A dog's rolling ball has a hard PC liner in its lower half; this is the soft outer layer over it. Sizes are from the ball's centre.

- Finished outside radius: 40 mm, from 2.5 mm below the equator, where a soft ring ends, to the pole.
- The liner's outside is a sphere of radius 38. Toward the equator it is cut back to a nearly straight wall of radius 34.4.
- Five light windows of the liner stand out to radius 40 between latitudes 38.9 and 46.1 degrees, with gaps of 5 mm. They must stay uncovered.
- The liner has ten 3 mm holes on a 44 mm circle round the pole, widening inward; its inside radius is 35.6.
- A box turns inside: keep out of a radius of 34.
- Teeth must not peel it off. It should grip floors and be kind to furniture.
- Dribble and washing; 200,000 a year.

Silicone stands dribble and washing, grips the floor and stays soft. Pressed and cured directly on the liner, it needs no fitting. Ordinary silicone hardly sticks to PC, and its usual cure at 160 to 180 °C would soften the liner, since PC gives way at about 145 °C. So it must be a self-bonding grade made for PC, cured at 120 °C or less.

A bond alone can be peeled by a tooth, so the silicone also flows through the liner's ten holes and forms lugs. Each has a head 6 mm across and 0.6 mm thick inside the liner. The heads reach in to radius 35, clear of the turning box. The stems widen inward with the holes, like dovetails.

Over the sphere the skin is 2 mm thick. Toward the equator it grows to about 5.5 mm, because it fills the liner's cut-back wall and brings the outside back to a true ball. The windows come through flush; between them, five bridges 5 mm wide join the belt to the cap, so the lugs in the cap help to hold the belt too. A groove of eight waves, 2.3 mm wide and 0.5 deep, runs round the belt.

The part in build123d (millimetres):

```python
"""Lower skin."""

import functools
import math
from build123d import *

BALL_R = 40
LINER_R, ROOM_R = 38, 35.6  # under a tooth of 5 mm this wall first yields at 430 N
DRAFT, RIB_DRAFT = 1, 0.5
RING_HALF = 2.5
BAND_LATITUDES = (38.9, 46.1)
WINDOWS, BRIDGE, FIRST_BRIDGE = 5, 5, 15.5  # light windows of the lower half
WAVES, CREST_LATITUDE, TROUGH_LATITUDE = 8, 21, 20.3  # centres of the wave's arcs
GROOVE_WIDTH, GROOVE_FLOOR, RELIEF = 2.3, 1.9, 0.5
LUGS, LUG_CIRCLE_R, LUG_STEM, LUG_HEAD, LUG_HEIGHT = 10, 22, 3, 6, 0.6  # they key the skins to the liners
WAIST_R = 34.4
CORNER = (Align.MIN, Align.MIN)


def tan(degrees):
    return math.tan(math.radians(degrees))


def other_leg(radius, leg):
    return math.sqrt(radius ** 2 - leg ** 2)


def on_ball(longitude, latitude):
    """The unit vector to a place on the ball."""
    return Vector(1, 0, 0).rotate(Axis.Y, -latitude).rotate(Axis.Z, longitude)


def turned(outline):
    """A solid of revolution about z from (radius, height) corners."""
    with BuildPart() as solid:
        with BuildSketch(Plane.XZ):
            Polygon(*outline, align=None)
        revolve(axis=Axis.Z)
    return solid.part


def dome(radius, above=0):
    """The part of a sphere above a height."""
    with BuildPart() as solid:
        with BuildSketch(Plane.XZ):
            Circle(radius)
            with Locations((0, above)):
                Rectangle(2 * radius, 2 * radius, align=CORNER, mode=Mode.INTERSECT)
        revolve(axis=Axis.Z)
    return solid.part


def band_edges():
    """Radius and height of the light band's outer and inner edge."""
    return [(BALL_R * math.cos(math.radians(a)), BALL_R * math.sin(math.radians(a))) for a in BAND_LATITUDES]


def band_flanks():
    """The drafted ring whose share of the shell is the light band."""
    (outer, low), (inner, high) = band_edges()
    return turned([(outer + low * tan(DRAFT), 0), (outer - (BALL_R - low) * tan(DRAFT), BALL_R),
                   (inner + (BALL_R - high) * tan(DRAFT), BALL_R), (inner - high * tan(DRAFT), 0)])


def light_band(windows=0):
    """The liner's rib that stands flush with the skin; bridges of skin break it into windows."""
    with BuildPart() as band:
        add(dome(BALL_R))
        add(dome(LINER_R - 1), mode=Mode.SUBTRACT)
        add(band_flanks(), mode=Mode.INTERSECT)
        if windows:
            (outer, low), (inner, _) = band_edges()
            with BuildSketch(Plane.XY.offset(low - 10)) as bridges:
                with PolarLocations((outer + inner) / 2, windows, start_angle=FIRST_BRIDGE):
                    Rectangle(10, BRIDGE)
            extrude(bridges.sketch, 20, taper=-RIB_DRAFT, mode=Mode.SUBTRACT)
    return band.part


def lug_posts(diameter, taper):
    """A ring of posts through the liner's crown, of that diameter in the middle of its wall."""
    middle, reach = other_leg(ROOM_R + 1, LUG_CIRCLE_R), 8
    with BuildPart() as posts:
        with Locations((0, 0, middle)), PolarLocations(LUG_CIRCLE_R, LUGS, start_angle=180 / LUGS):
            Cone(diameter / 2 - reach * tan(taper), diameter / 2 + reach * tan(taper), 2 * reach)
    return posts.part


def lug_holes():
    """They widen inward, so that the stems dovetail in them."""
    with BuildPart() as holes:
        add(lug_posts(LUG_STEM, -DRAFT))
        add(dome(LINER_R + 0.5), mode=Mode.INTERSECT)
        add(dome(ROOM_R - 0.5), mode=Mode.SUBTRACT)
    return holes.part


def lugs():
    """Stems of skin that pass through the liner, with their heads inside it."""
    with BuildPart() as rivets:
        add(lug_posts(LUG_HEAD, DRAFT))
        add(dome(ROOM_R), mode=Mode.INTERSECT)
        add(dome(ROOM_R - LUG_HEIGHT), mode=Mode.SUBTRACT)
        add(lug_holes())
    return rivets.part


@functools.cache
def wave_groove():
    """Crests and troughs are arcs on the ball that run into each other; a crest lies on +x."""
    step = 360 / WAVES
    crest, trough = on_ball(0, CREST_LATITUDE), on_ball(step / 2, TROUGH_LATITUDE)
    turning = (crest + trough).normalized()
    across = (trough - crest).normalized()
    top = GROOVE_WIDTH - GROOVE_FLOOR / 2
    with BuildPart() as wave:
        with BuildSketch(Plane(turning * BALL_R, x_dir=across, z_dir=across.cross(turning))) as section:
            Polygon((-GROOVE_FLOOR / 2, -RELIEF), (GROOVE_FLOOR / 2, -RELIEF), (top, RELIEF), (-top, RELIEF), align=None)
        for centre in (crest, trough):
            start, north = (v - centre * v.dot(centre) for v in (turning, Vector(0, 0, 1 if centre is crest else -1)))
            revolve(section.sketch, Axis((0, 0, 0), centre), 2 * start.get_angle(north))
    with BuildPart() as groove:
        with PolarLocations(0, WAVES):
            add(wave.part)
    return groove.part


def cup(radius, wall_r, draft):
    """The lower half of a sphere, its side cut back to a drafted wall of that radius at the equator."""
    with BuildPart() as solid:
        add(dome(radius))
        add(turned([(0, 0), (wall_r, 0), (wall_r - BALL_R * tan(draft), BALL_R), (0, BALL_R)]), mode=Mode.INTERSECT)
        mirror(about=Plane.XY, mode=Mode.REPLACE)
    return solid.part


@functools.cache
def make_lower_skin():
    with BuildPart() as skin:
        add(dome(BALL_R, RING_HALF))
        add(cup(LINER_R, WAIST_R, DRAFT).mirror(), mode=Mode.SUBTRACT)
        add(light_band(WINDOWS), mode=Mode.SUBTRACT)
        add(lugs())
        add(wave_groove(), mode=Mode.SUBTRACT)
        mirror(about=Plane.XY, mode=Mode.REPLACE)
    return skin.part


result = make_lower_skin()
```
